A 14 kg battery pack, 168 mm long and 240 mm wide, has to slide endways into a vehicle's bay and stay put. The pack's centre is the datum. The bay's side walls are 128 mm to each side, its floor is a flat steel plate, and two M5 threads in that plate lie 98 mm towards the open end and 98 mm to each side. A 3 mm rubber mat goes under the pack, and a connector must meet it squarely in a step in its top, 14 mm beyond the centre. Braking at 1.24 m/s² adds only 17 N, and a separate strap holds the pack down. Yearly volume is 300.

The pack needs a drawer that guides it and can be screwed down from the open end. I fold one from 2 mm DC01 sheet, laser-cut with four lips bent up and then zinc-plated.

The lips stand 1 mm off the pack all round, so it drops in easily but cannot turn far from its connector. They are 26 mm high. After the sheet and the mat, 21 mm of that grips the pack. The lips stop short of each other at the corners, so no corner needs welding.

Outside, the pan is 246 mm wide, which leaves 5 mm to each wall for sliding. Two flat tongues run out beside the front lip to 107 mm from the centre and carry the M5 holes. Both screws are then in reach with the pack in place.

The part in FreeCAD (millimetres):

```python
"""Battery pan. A drawer: it slides in over the base with the pack on it, and is screwed down by its two tongues.
The origin is on the pan's underside, straight below the pack's centre; +x points to the open end."""

import math

import FreeCAD as App
import Part
from FreeCAD import Vector

BATTERY = (168, 240, 193)
PAN_T = 2
PAN_HIGH = 26
PAN_LIP_Y, PAN_TONGUE, PAN_SCREW = 80, 107, (98, 98)
CLEAR = {3: 3.4, 4: 4.5, 5: 5.5, 6: 6.6, 8: 9, 12: 13.5}
BOTH = (1, -1)
PAN_HOLES = [Vector(PAN_SCREW[0], side * PAN_SCREW[1], PAN_T) for side in BOTH]


def holes(places, d, depth):
    return [Part.makeCylinder(d / 2, depth + 1, place + Vector(0, 0, 0.5), Vector(0, 0, -1)) for place in places]


def outline(corners):
    """A face through square corners (u, v) or (u, v, radius)."""
    points = [Vector(corner[0], corner[1], 0) for corner in corners]
    bends = []
    for corner, last, point, following in zip(corners, points[-1:] + points, points, points[1:] + points[:1]):
        r = corner[2] if len(corner) == 3 else 0
        before = (last - point).normalize()
        after = (following - point).normalize()
        middle = point + (before + after) * (r * (1 - math.sqrt(0.5)))
        bends.append((r, point + before * r, middle, point + after * r))
    edges = []
    for (r, start, middle, end), following in zip(bends, bends[1:] + bends[:1]):
        if r:
            edges.append(Part.Arc(start, middle, end).toShape())
        edges.append(Part.LineSegment(end, following[1]).toShape())
    return Part.Face(Part.Wire(edges))


def plate(corners, thick):
    return outline(corners).extrude(Vector(0, 0, thick))


def bent(half, thick, place, long):
    """Sheet bent up at both sides, at an inside radius of one thickness, extruded from the place."""
    sheet = plate(mirrored_x([
        (half, 0, 2 * thick),
        (half, PAN_HIGH),
        (half - thick, PAN_HIGH),
        (half - thick, thick, thick),
    ]), long)
    return sheet.transformed(place.toMatrix())


def mirrored_x(half):
    return list(half) + [(-x, y, *r) for x, y, *r in reversed(half)]


long, wide = BATTERY[0] / 2 + PAN_T + 1, BATTERY[1] / 2 + PAN_T + 1
xz = App.Placement(Vector(0, PAN_LIP_Y, 0), App.Rotation(Vector(1, 0, 0), 90))
yz = App.Placement(Vector(10 - long, 0, 0), App.Rotation(Vector(1, 1, 1), 120))

pan = bent(long, PAN_T, xz, 2 * PAN_LIP_Y)
parts = [bent(wide, PAN_T, yz, 2 * long - 20)]
for side in BOTH:
    near, far = side * (PAN_LIP_Y + 4), side * (wide - 10)
    parts.append(plate([(long - 10, near), (PAN_TONGUE, near, 4), (PAN_TONGUE, far, 4), (long - 10, far)], PAN_T))
pan = pan.multiFuse(parts).removeSplitter()
pan = pan.cut(holes(PAN_HOLES, CLEAR[5], PAN_T))

result = pan
Part.show(result)
```
